Please design the pin on which a pair of load rollers rocks at the end of a pallet truck's roller arm.

Measured each way from the pin's middle: the rollers' side plates hold bushes of 20 mm bore and 10 mm bearing length, centred at 41.5 mm. The arm's two cheeks run from 48.3 to 62 mm and have 20 mm bores. The walls of the fork, into which everything folds, stand at 69 mm.

The rollers carry 8.7 kN, half through each bush, and rock through up to 76° at every lift and floor joint. The pin must not turn in the arm or creep sideways, and a fitter must be able to drive it out. Indoor dust and grit. 600 a year.

Each bush loads the pin 13.7 mm from the middle of its cheek: 4.35 kN × 13.7 mm = 60 Nm, or 76 MPa in a 20 mm pin. Strength is easy; wear in the bushes decides the surface. So it is turned from heat-treated 42CrMo4, induction-hardened and ground.

The fork's walls leave 7 mm outside each cheek. The head is therefore only 4 mm high, and the far end stands 5.4 mm out, with a circlip groove just beyond the cheek. That leaves 3 mm and 1.6 mm to the walls.

The first 10 mm under the head measure 20.03 mm and press lightly into one cheek, which stops the pin from turning. The rest is 19.96 mm, so it slides through bushes and far cheek and needs force only for the last 10 mm.

The model, in FreeCAD:

```python
"""Bogie pin. Its axis is z: the head's underside lies on z = 0, against the outside of one cheek, and the pin's middle at z = -62."""

import FreeCAD as App
import Part
from FreeCAD import Vector

PLAY = 0.04
PRESS = 0.03
PIN_D = 20


def turned(profile):
    """A body of revolution about z from corners (r, z)."""
    points = [Vector(x, 0, z) for x, z in profile]
    face = Part.Face(Part.makePolygon(points + points[:1]))
    return face.revolve(Vector(0, 0, 0), Vector(0, 0, 1), 360)


CIRCLIP = {12: (1, 11.5), 16: (1, 15.2), 20: (1.2, 19), 25: (1.2, 23.9), 8: (0.8, 7.6)}  # DIN 471: thickness, groove
CHEEK_OUT = 62
PIN_SEAT = 10
grip = 2 * CHEEK_OUT
size = PIN_D
seat = PIN_SEAT

thick, groove = CIRCLIP[size]
r, head, high, slot = (size - PLAY) / 2, size / 2 + 2.4, min(size / 4, 4), -grip - 0.3
neck = [((size + PRESS) / 2, 0), ((size + PRESS) / 2, 0.5 - seat)] if seat else []
pin = turned([
    (0, high), (head - 0.5, high), (head, high - 0.5), (head, 0), *neck, (r, -seat), (r, slot),
    (groove / 2, slot), (groove / 2, slot - thick - 0.1), (r, slot - thick - 0.1),
    (r, slot - high + 0.2 - thick / 2), (r - 0.7, slot - high - 0.5 - thick / 2), (0, slot - high - 0.5 - thick / 2),
])

result = pin
Part.show(result)
```
